The lower half of an electrical box on a 230 V motor holds two capacitors and encloses the terminals.

- Datum: middle of the motor pad's four M4 threads, on its top; x toward the fan.
- Pad: 50 wide, x = -44.5 to 41.5. Threads at x = ±32.5, y = ±16; screws in steel sleeves 6 across. Foam gasket 1.5 thick, squeezed to 1.
- Reaching through: terminal board 28 x 42 at x = -11.5; earth bosses 11 across at x = -35.5 and 32.5.
- Motor fins: radius 66 about an axis 67 below.
- Capacitors: 30 x 60, from x = 1, y = ±43, z = 11.3.
- Lid: seam at z = 7.3, 124 x 123 about x = 9, recessed beyond x = 47.5 within y = ±24.5. Screws of 2.9 at x = -48.75 and 66.75, y = ±57.25. A tongue 1 x 1.2, 1.75 inside the edge, squeezes 2 mm cord by 35%.
- Conducting copper dust outside.
- 500 a year.

Conducting dust must stay away from mains terminals, so both joints of this box are sealed. ABS V0 insulates and resists flame, and moulding forms the bays, ribs and groove in one piece.

The capacitors reach 3.7 mm below the pad's top, so a bay hangs on each side of it. The bays' inner sides slope outward as they go down. Upright sides at y = 24.5 would end 62 from the motor's axis, inside the fins' 66. Ribs 1.3 thick cradle each can and stop its ends.

The wall is 3.5 thick because the rim carries a groove 1.6 wide and 2.5 deep for the cord. That leaves 0.95 on each side; a 2.5 wall would leave 0.45. The groove runs unbroken inside the lid's screws, whose pilot holes are blind.

Under the floor, four round stands 1 high set the gasket's squeeze. Holes of 6.3 through them take the steel sleeves, so the screws don't load the plastic. Upright walls have 1 degree of draft.

CAD program (CadQuery, mm):

```python
"""Switch box. Origin: middle of its seam, which lies at x = 9, y = 0, z = 7.3 from the brief's datum."""

import math
import cadquery as cq

DRAFT = 1
MOTOR_X = 62
BOARD_X, BOARD = 62, (28, 42, 9)                    # the terminal board
EARTH_D = 11                                        # the two earth bosses on the motor's pad; their tops are faced, and bare of paint
EARTH_BOSSES = ((38, 9), (106, 5))                  # on the pad, place and height: one for the supply's earth alone, one for the toggle's
BOX_X, BOX_L, BOX_HALF = 144.5, 124, 61.5
BOX_WALL = 3.5                                      # the box's wall has room for the seal's groove
BOX_CORNER, BOX_EDGE, BOX_RIM, BOX_CREASE = 4, 2, 1.2, 0.8      # radii: upright corners, long edges, ends, and where two forms meet
ROOM_EDGE, ROOM_RIM, PILLAR_ROOT = 1.2, 0.7, 1.2    # inside: long edges, ends, and beside the pillars
STAND_D, STAND_H = 9, 1                             # the box stands on these, which squeezes the gasket by a third
BOX_SLEEVE = (4.3, 6, BOX_WALL + STAND_H)           # steel, in each of them: it bears the screw's force in place of the ABS
BAY_INNER, BAY_BOTTOM = 24.5, -17
BAY_Y = (BOX_HALF + BAY_INNER) / 2
BOX_SIDES = ((6, 9), (3.5, 9))                      # of a bay, outer and inner: upright height, and how far they then lean in
PAST_SEAM = 5                                       # how far a half's section is drawn beyond the seam
SEAL_GROOVE = (1.6, 2.5)
SEAL_CORNER, SEAL_BEND = 7.5, 2                     # the seal passes inside the screws, so far from the walls' outside
BOX_FLOOR, BOX_RECESS = -6.3, 38.5
ROOT_R = 0.6                                        # inside corners at the ribs and in the seal's groove
POST_W = 8.5
BOX_PILLAR = SEAL_CORNER + BOX_WALL / 2             # round the screws, inside, from the corner
PILOT_D, PILOT_FLOOR = 2.4, 1.5                     # blind, for screws of 2.9
BOX_POSTS = [(sx * (BOX_L - POST_W) / 2, sy * (BOX_HALF - POST_W / 2)) for sx in (-1, 1) for sy in (-1, 1)]
PAD_SCREWS = [(x, y) for x in (41, 106) for y in (-16, 16)]                  # on the motor
CAP_D, CAP_L, CAP_X, CAP_Z = 30, 60, -8, 4          # capacitors
SADDLES, SADDLE_MOUTH, RIB_T = (CAP_X + 10, CAP_X + CAP_L - 10), 8, 1.3


def tapered(plan, start, end, draft=DRAFT):
    """A form that has that plan at z = start, and narrows toward the end."""
    form = plan.extrude(abs(end - start), taper=draft)
    if end < start:
        form = form.mirror("XY")
    return form.translate((0, 0, start))


def bay_prisms(inset):
    """Both capacitor bays of the box, or with an inset the room in them; they run on past the walls."""
    lean = math.tan(math.radians(DRAFT))
    (outer, outer_in), (inner, inner_in) = BOX_SIDES
    upright = [(BOX_HALF - outer * lean, -outer), (BOX_HALF + PAST_SEAM * lean, PAST_SEAM)]
    slope = [(BOX_HALF + (outer + PAST_SEAM) * outer_in / (-BAY_BOTTOM - outer), PAST_SEAM)]
    section = cq.Workplane("YZ", origin=(-BOX_L, 0, 0)).polyline([
        (BAY_INNER - PAST_SEAM * lean, PAST_SEAM), (BAY_INNER + inner * lean, -inner),
        (BAY_INNER + inner_in, BAY_BOTTOM), (BOX_HALF - outer_in, BAY_BOTTOM),
        *(upright if inset else slope)]).close()
    if inset:
        section = section.offset2D(-inset, "intersection")
    bay = (section.extrude(2 * BOX_L)
           .edges("|X").filter(lambda e: e.Center().z < 0).fillet(ROOM_EDGE if inset else BOX_EDGE))
    return bay.union(bay.mirror("XZ"))


def box_deck(inset):
    """What joins the bays. It ends at the gland's recess."""
    lean, floor = math.tan(math.radians(DRAFT)), BOX_FLOOR + inset
    end, past = BOX_RECESS - inset, PAST_SEAM - inset
    return (cq.Workplane("XZ", origin=(0, BAY_Y, 0))
            .polyline([(-BOX_L, floor), (end + floor * lean, floor), (end + past * lean, past), (-BOX_L, past)]).close()
            .extrude(2 * BAY_Y)
            .edges("|Y").edges(cq.selectors.NearestToPointSelector((end, 0, floor))).fillet(ROOM_EDGE))


def box_walls():
    plan = cq.Sketch().rect(BOX_L, 2 * BOX_HALF).vertices().fillet(BOX_CORNER).reset()
    return tapered(cq.Workplane().placeSketch(plan), 0, BAY_BOTTOM - 1)


def room_ends():
    """The end walls from inside, with the pillars round the screws."""
    x, y = BOX_L / 2 - BOX_PILLAR + 1, BOX_HALF - BOX_PILLAR + 1
    plan = (cq.Sketch()
            .rect(BOX_L - 2 * BOX_WALL, 2 * (BOX_HALF + BOX_WALL))
            .rarray(BOX_L, 2 * BOX_HALF, 2, 2).rect(2 * BOX_PILLAR, 2 * BOX_PILLAR, mode="s").reset()
            .vertices(cq.selectors.BoxSelector((-x, -y, -1), (x, y, 1))).fillet(SEAL_BEND + BOX_PILLAR - SEAL_CORNER).reset()
            .vertices(">X or <X").fillet(PILLAR_ROOT).reset())
    return tapered(cq.Workplane().placeSketch(plan), 0, BAY_BOTTOM - 1)


def box_half(inset=0):
    """Outside of the box, or with an inset the room in it."""

    def in_crease(edge):
        """Where the deck meets the inner sides of the bays."""
        c = edge.Center()
        return c.z < 0 and 1 - BOX_L < c.x < BOX_RECESS and -1 < abs(c.y) - BAY_INNER - inset < 3

    def on_rim(edge):
        """Where the walls cut the bays and the deck, below the seam."""
        c = edge.Center()
        return edge.BoundingBox().zmax < -0.1 and (abs(c.x) > BOX_L / 2 - 10 or abs(c.y) > BOX_HALF - 1.5)

    half = bay_prisms(inset).union(box_deck(inset))
    half = half.edges().filter(in_crease).fillet(BOX_CREASE)
    half = half.intersect(room_ends() if inset else box_walls())
    return half.edges().filter(on_rim).fillet(ROOM_RIM if inset else BOX_RIM)


def box_ribs():
    """They cradle the capacitors and stop their ends."""
    saddles = (cq.Workplane().pushPoints([(x, y) for x in SADDLES for y in (-BAY_Y, BAY_Y)])
               .rect(RIB_T, CAP_D + BOX_WALL))
    stops = (cq.Workplane().pushPoints([(x, y) for x in (CAP_X - RIB_T, CAP_X + CAP_L + RIB_T) for y in (-BAY_Y, BAY_Y)])
             .rect(RIB_T, CAP_D / 3))
    capacitors = (cq.Workplane("YZ", origin=(CAP_X, 0, CAP_Z)).pushPoints([(-BAY_Y, 0), (BAY_Y, 0)])
                  .circle(CAP_D / 2).extrude(CAP_L))
    return (tapered(saddles, BAY_BOTTOM, CAP_Z - SADDLE_MOUTH, DRAFT / 2)
            .union(tapered(stops, BAY_BOTTOM, BOX_FLOOR, DRAFT / 2))
            .cut(capacitors))


def box_shell():
    def at_rib_root(edge):
        """On the bays' floor, away from the end walls; the fillets run on up the sides."""
        c = edge.Center()
        return c.z < BAY_BOTTOM + BOX_WALL + 0.1 and abs(c.x) < BOX_L / 2 - 6

    hollow = box_half(BOX_WALL).cut(box_ribs())
    hollow = hollow.edges("|Y").filter(at_rib_root).fillet(ROOT_R)
    return box_half().cut(hollow)


def seal_line():
    """One loop along the middle of the box's rim, round the gland's recess and inside the four screws."""
    inset = BOX_WALL / 2
    x, y = BOX_L / 2 - inset, BOX_HALF - inset
    corner_x, corner_y = BOX_L / 2 - SEAL_CORNER, BOX_HALF - SEAL_CORNER
    side = [(BOX_RECESS - inset, BAY_INNER + inset), (x, BAY_INNER + inset), (x, corner_y), (corner_x, corner_y),
            (corner_x, y), (-corner_x, y), (-corner_x, corner_y), (-x, corner_y)]
    points = side + [(px, -py) for px, py in reversed(side)]
    line = cq.Wire.makePolygon([cq.Vector(px, py, 0) for px, py in points], close=True)
    return line.fillet2D(SEAL_BEND, line.Vertices())


def seal_rib(width, height, radius):
    """The room in the box's groove; it hangs from the seam."""
    line = seal_line()
    return (cq.Workplane().newObject([*line.offset2D(width / 2), *line.offset2D(-width / 2)]).toPending()
            .extrude(-height)
            .faces("<Z").edges().fillet(radius))


def on_box(x, y):
    """A place on the motor, seen from the middle of the box."""
    return MOTOR_X + x - BOX_X, y


def floor_openings():
    """For the terminal board and the earth bosses."""
    openings = (cq.Sketch()
                .push([on_box(BOARD_X, 0)]).rect(BOARD[0] + 1, BOARD[1] + 1).reset()
                .vertices().fillet(3.5).reset()
                .push([on_box(x, 0) for x, _ in EARTH_BOSSES]).circle(EARTH_D / 2 + 0.5).reset())
    return cq.Workplane().placeSketch(openings)


def screw_circles(diameter):
    """Round the four screws that hold the box on the motor."""
    return cq.Workplane().pushPoints([on_box(x, y) for x, y in PAD_SCREWS]).circle(diameter / 2)


def floor_holes():
    inside = BOX_FLOOR + BOX_WALL
    return (tapered(floor_openings(), inside, BOX_FLOOR, DRAFT)
            .union(tapered(screw_circles(BOX_SLEEVE[1] + 0.3), inside, BOX_FLOOR - STAND_H, DRAFT / 2)))


def box_pilots():
    """Cored down to the sloping wall."""
    pins = tapered(cq.Workplane().pushPoints(BOX_POSTS).circle(PILOT_D / 2), 0, BAY_BOTTOM, DRAFT / 2)
    return pins.intersect(bay_prisms(PILOT_FLOOR))


stands = tapered(screw_circles(STAND_D), BOX_FLOOR, BOX_FLOOR - STAND_H)
groove = seal_rib(*SEAL_GROOVE, ROOT_R)

result = box_shell().union(stands).cut(groove).cut(floor_holes()).cut(box_pilots())
```
